A laser scanner on a robot's nose sits in a flameproof chamber with a glass tube for its wall. The chamber needs a top.

- The glass is 118 mm outside and 108 inside, and is cemented to the top. Joint length, rim and end face together: at least 10 mm.
- Three posts outside the glass hold the top down. They stand on a 128 mm circle, with M4 threads 8 mm deep in their ends. The glass ends 6 mm above the posts.
- The scanner is 103 mm across, ends 6 mm below the posts' ends, and gives off 12 W.
- Test pressure is 1.2 MPa from inside, which lifts the top with 13 kN. The cement may not be counted on to hold it.
- Outdoors, in sun and rain.
- One per robot, 100 a year.

The posts alone must carry 13 kN, 4.4 kN each, so the top is a stiff disc that reaches out over them: aluminium 6061-T6, turned, 141 mm across and 24 high.

The glass enters by 6 mm into a recess of 118.2 mm, 6.5 mm deep. Past the chamfer that gives 5.5 mm of rim and 5 mm of end face, 10.5 together. Inside it a 104 mm pocket goes up to 12 mm, which leaves air above the scanner.

The 0.5 mm left over the glass is for cement. In a recess only 6 mm deep the glass would touch the floor just as the top meets the posts. That would leave no room for cement on the end face, and a glass slightly too long would take the screws' force and could crack. Try the top dry on glass and posts before cementing: it must rest on the posts.

Nine slots, 4 mm wide and 5 deep, are milled across the crown to give the 12 W more surface. Between slots and pocket 7 mm of metal remain. Supported all round, that would see about 1.24 × 1.2 × 59² / 7² = 106 MPa. Three posts support it less evenly, so the pressure test has to confirm it.

The outer rim is 19 mm thick, with countersunk holes for M4 x 25 screws, which engage 6 mm. On an M4's 8.78 mm², 4.4 kN is 500 MPa, and a countersunk head is good for only 80% of a screw's usual load. Class 8.8 (0.8 × 580 = 464 MPa at proof load) and stainless A2-70 (450 MPa at yield, even before that cut) are too weak. The screws must be class 10.9 (0.8 × 830 = 664 MPa), coated against rust.

CAD program (build123d, mm):

```python
"""Lidar cap."""

import math
from build123d import *

UP = (0, 0, 1)
CLEAR = {3: 3.4, 4: 4.5, 5: 5.5, 6: 6.6, 8: 9, 10: 11}  # ISO 273 clearance holes
LEAD = 0.5  # lead-in chamfers
LIDAR_GLASS_D = 118
LIDAR_SEAT = 6  # how far the glass enters
CEMENT_GAP = 0.5  # between the glass' end and the recess' floor
LIDAR_POST_PCD = 128
LIDAR_CAP_D, LIDAR_CAP_H, LIDAR_FINS, FIN_PITCH, FIN_SLOT, FIN_DEPTH = 141, 24, 9, 9, 4, 5


def at(x, y, z, way=UP):
    """A place whose z axis points along way; lying places keep their y axis upward."""
    return Location(Plane((x, y, z), x_dir=(1, 0, 0) if way[2] else (-way[1], way[0], 0), z_dir=way))


def polar(r, angle):
    return r * math.cos(math.radians(angle)), r * math.sin(math.radians(angle))


def spots(points, z, way=UP):
    return [at(x, y, z, way) for x, y in points]


def ring(d, count, z, start=0, way=UP):
    """Places spread evenly on a circle."""
    return spots([polar(d / 2, start + k * 360 / count) for k in range(count)], z, way)


def outline(*corners, plane=Plane.XY):
    """A sketch through corners (x, y) or (x, y, fillet radius)."""
    points, runs = [Vector(c[0], c[1]) for c in corners], []
    for k, (corner, p) in enumerate(zip(corners, points)):
        a, b = (points[k - 1] - p).normalized(), (points[(k + 1) % len(points)] - p).normalized()
        r, half = corner[2] if len(corner) > 2 else 0, math.radians(a.get_angle(b)) / 2
        runs.append([p + a * r / math.tan(half), p + (a + b).normalized() * (r / math.sin(half) - r), p + b * r / math.tan(half)] if r else [p])
    edges = [Edge.make_three_point_arc(*run) for run in runs if len(run) > 1]
    edges += [Edge.make_line(a[-1], b[0]) for a, b in zip(runs, runs[1:] + runs[:1]) if (a[-1] - b[0]).length > 1e-6]
    face = Face(Wire.combine(edges)[0])
    return plane * (face if face.normal_at().Z > 0 else -face)


def section(*corners):
    """Half the section of a round piece, through corners (diameter, z) or (diameter, z, chamfer)."""
    points, path = [Vector(c[0] / 2, c[1]) for c in corners], []
    for k, (corner, p) in enumerate(zip(corners, points)):
        sides = (points[k - 1], points[(k + 1) % len(points)])
        path += [p + (q - p).normalized() * corner[2] for q in sides] if len(corner) > 2 else [p]
    return outline(*[(p.X, p.Y) for p in path], plane=Plane.XZ)


def cut(*steps):
    """A round cut at the current locations, through corners (diameter, depth) from its mouth down."""
    cutter = Solid.revolve(section((0, -steps[0][1]), *[(d, -depth) for d, depth in steps], (0, -steps[-1][1])), 360, Axis.Z)
    return BasePartObject(cutter, mode=Mode.SUBTRACT)


def countersunk(size, depth):
    """For ISO 10642 heads."""
    return cut((2.24 * size, 0), (CLEAR[size], (2.24 * size - CLEAR[size]) / 2), (CLEAR[size], depth))


def block(x0, x1, y0, y1, z0, z1, mode=Mode.ADD):
    """A box between two corners."""
    box = Solid.make_box(abs(x1 - x0), abs(y1 - y0), abs(z1 - z0), Plane((min(x0, x1), min(y0, y1), min(z0, z1))))
    return BasePartObject(box, mode=mode)


seat, floor, rim = LIDAR_GLASS_D + 0.2, LIDAR_SEAT + CEMENT_GAP, LIDAR_CAP_H - FIN_DEPTH
with BuildPart() as cap:
    revolve(section((0, 12), (104, 12), (104, floor), (seat, floor), (seat, 0, LEAD), (LIDAR_CAP_D, 0, 1), (LIDAR_CAP_D, rim, 1), (118, rim), (100, LIDAR_CAP_H), (0, LIDAR_CAP_H)), Axis.Z)
    with GridLocations(0, FIN_PITCH, 1, LIDAR_FINS):
        block(-LIDAR_CAP_D, LIDAR_CAP_D, -FIN_SLOT / 2, FIN_SLOT / 2, rim, LIDAR_CAP_H, Mode.SUBTRACT)
    with Locations(*ring(LIDAR_POST_PCD, 3, rim)):
        countersunk(4, rim)

result = cap.part
```
